The drone's right front leg, a 24 mm tube, needs a foot-piece that joins it to the flat underside of a hinge block. One per drone, 1,000 a year.

Take the datum in the middle of the block's bolt pattern, on its underside: x outward, y rearward, z up into the block. Four M6 bolts at x ±22, y ±25 stand 15 mm proud of the face, and their lock nuts are up to 8 mm high. Each bolt stands in a well in the face, 12 mm wide and 5 mm deep, and there are cored pockets between them. The leg's axis starts at the datum and runs along (0.219, −0.332, −0.917). The tube's end sits 8 mm down that axis. An M4 x 40 bolt crosses it 26 mm down, along (0.974, 0.022, 0.225).

The worst landing pushes the leg's foot, 440 mm down the axis, with 650 N. That push is vertical, which here means 12° off z toward +y. Expect mud, spray and hosing.

The leg leaves the block 23.5° off square, which would waste most of a billet, so the piece is an A380 die casting: a sloping flange with a round socket on it.

The flange is 6 mm thick. With an 8 mm nut that uses 14 of the 15 mm of bolt. Each nut is narrower than the well behind it, so the flange must bridge the well: a tightened bolt's 6,000 N shears it by 6,000 / (π x 10 x 6) = 32 MPa, and A380 bears about 190.

The foot stands 113 mm sideways from the datum, so the landing bends the socket by 650 x 0.1132 = 74 N·m. Round the tube's end the socket is 33 mm outside and 24.1 inside, and bears about 28 MPa.

The tube enters by 29 mm. The bore is cored undersize with draft and then drilled to 24.1, so that the tube is guided along all 29 mm and has only 0.1 mm of play, which lets the foot rock by 1.5 mm each way. It stops on a shoulder at 8 mm, and the core runs on through the flange.

Flat pads, 33 mm apart, give the M4 bolt's head and nut a square seat. Powder coat keeps the spray off the outside. The bore is masked, as 0.06 mm of coat all round would leave 23.98 mm for a 24 mm tube, and is greased when the tube goes in.

CAD program (CadQuery, mm):

```python
"""Front leg socket right. The origin is the brief's datum, but here z runs down the leg and x along its cross bolt."""

import math
import cadquery as cq

CLEAR = {3: 3.4, 4: 4.5, 5: 5.5, 6: 6.6}
LEAN = 12  # degrees by which the hinge blocks lean forward
FRONT = cq.Location((0, -248, 494), (1, 0, 0), LEAN)
REAR = cq.Location((0, 259, 445), (1, 0, 0), LEAN)
FRONT_HINGE_X, REAR_HINGE_X = 249, 270
CHEEK_TOP = 45
HINGE_BOLTS = [(x, y) for x in (-42, -86) for y in (-10, -60)]
SKID_D = 24
FOOT_D = 34
FRONT_LEG_AT, REAR_LEG_AT, REAR_LEG_SPLAY, SKID_TOE_Y = (-64, -35), (-62, 35), 13, -332
LEG_FLANGE, LEG_SOCKET_D, LEG_SOCKET_LONG, LEG_SEAT, LEG_BOLT_AT, LEG_PAD = 6, 33, 37, 8, 26, 16.5
UP = cq.Vector(0, 0, 1)


def sin(degrees):
    return math.sin(math.radians(degrees))


def cos(degrees):
    return math.cos(math.radians(degrees))


def tan(degrees):
    return math.tan(math.radians(degrees))


def spot(frame, x=0, y=0, z=0):
    return cq.Vector(*(frame * cq.Location((x, y, z))).toTuple()[0])


def way(frame, *direction):
    return (spot(frame, *direction) - spot(frame)).normalized()


def drafted(length, width, z0, z1, r, angle):
    """A prism that is widest at z0 and narrows toward z1."""
    inset = (z1 - z0) * tan(angle)
    wide = cq.Sketch().rect(length, width).vertices().fillet(r)
    narrow = cq.Sketch().rect(length - 2 * inset, width - 2 * inset).vertices().fillet(max(r - inset, 0.3))
    return (
        cq.Workplane("XY")
        .workplane(offset=z0)
        .placeSketch(wide, narrow.moved(cq.Location((0, 0, z1 - z0))))
        .loft(ruled=True)
    )


def peg(d, z0, z1, angle):
    """A round boss, d across at z0, narrower at z1."""
    height = z1 - z0
    return cq.Workplane(
        obj=cq.Solid.makeCone(d / 2, d / 2 - height * tan(angle), height, cq.Vector(0, 0, z0), UP)
    )


def lathed(profile):
    """A body of revolution about z from corners (r, z)."""
    return cq.Workplane("XZ").polyline(profile).close().revolve(360, (0, 0, 0), (0, 1, 0))


FRONT_FOOT = FRONT * cq.Location((FRONT_HINGE_X, 0, -CHEEK_TOP))  # the underside of each right block
REAR_FOOT = REAR * cq.Location((REAR_HINGE_X, 0, -CHEEK_TOP))


def skid_corners():
    """Front leg top, toe, heel and rear leg top of the right skid: they lie in one plane."""
    front, rear = spot(FRONT_FOOT, *FRONT_LEG_AT), spot(REAR_FOOT, *REAR_LEG_AT)
    down = way(REAR, sin(REAR_LEG_SPLAY), 0, -cos(REAR_LEG_SPLAY))
    heel = rear + down * ((FOOT_D / 2 - rear.z) / down.z)
    level = (rear - front).cross(down).cross(UP)
    return front, heel + level * ((SKID_TOE_Y - heel.y) / level.y), heel, rear


SKID_CORNERS = skid_corners()
SKID_NORMAL = (SKID_CORNERS[2] - SKID_CORNERS[1]).cross(SKID_CORNERS[0] - SKID_CORNERS[1]).normalized()
FRONT_LEG = cq.Location(cq.Plane(SKID_CORNERS[0], SKID_NORMAL, SKID_CORNERS[1] - SKID_CORNERS[0]))
FRONT_PAD = FRONT_LEG.inverse * FRONT_FOOT
LEG_CORE = lathed([(0, -20), (8.5, -20), (9.3, LEG_SEAT), (10.6, LEG_SEAT + 2), (11.5, LEG_SOCKET_LONG), (0, LEG_SOCKET_LONG)])

pad = cq.Plane(FRONT_PAD)
middle = spot(FRONT_PAD, *FRONT_LEG_AT, -LEG_FLANGE / 2)

# flange, boss and cross bolt pads, trimmed to the underside of the hinge block
above_flange = cq.Workplane(pad).workplane(offset=-LEG_FLANGE).box(400, 400, 100, centered=(True, True, False))
above_pad = cq.Workplane(pad).box(400, 400, 100, centered=(True, True, False))
socket = (
    drafted(62, 68, -22, 26, 7, 1)
    .translate((middle.x, middle.y, 0))
    .intersect(above_flange)
    .union(peg(LEG_SOCKET_D + 1, -12, LEG_SOCKET_LONG, 1))
    .union(drafted(2 * (LEG_PAD + 0.6), 11, -12, LEG_SOCKET_LONG - 3, 1, 1))
    .cut(above_pad)
    .cut(LEG_CORE)
)

# leg bore with its drill point, cross bolt and hinge bolts
bore_r = (SKID_D + 0.1) / 2
leg_bore = lathed([
    (0, LEG_SOCKET_LONG + 0.5),
    (bore_r, LEG_SOCKET_LONG + 0.5),
    (bore_r, LEG_SEAT),
    (0, LEG_SEAT - 0.6 * bore_r),
])
cross_bolt = (
    cq.Workplane("YZ")
    .center(0, LEG_BOLT_AT)
    .circle(CLEAR[4] / 2)
    .extrude(LEG_PAD + 1, both=True)
)
hinge_bolts = (
    cq.Workplane(pad)
    .pushPoints(HINGE_BOLTS)
    .circle(CLEAR[6] / 2)
    .extrude(LEG_FLANGE + 0.5, both=True)
)

result = socket.cut(leg_bore).cut(cross_bolt).cut(hinge_bolts)
```
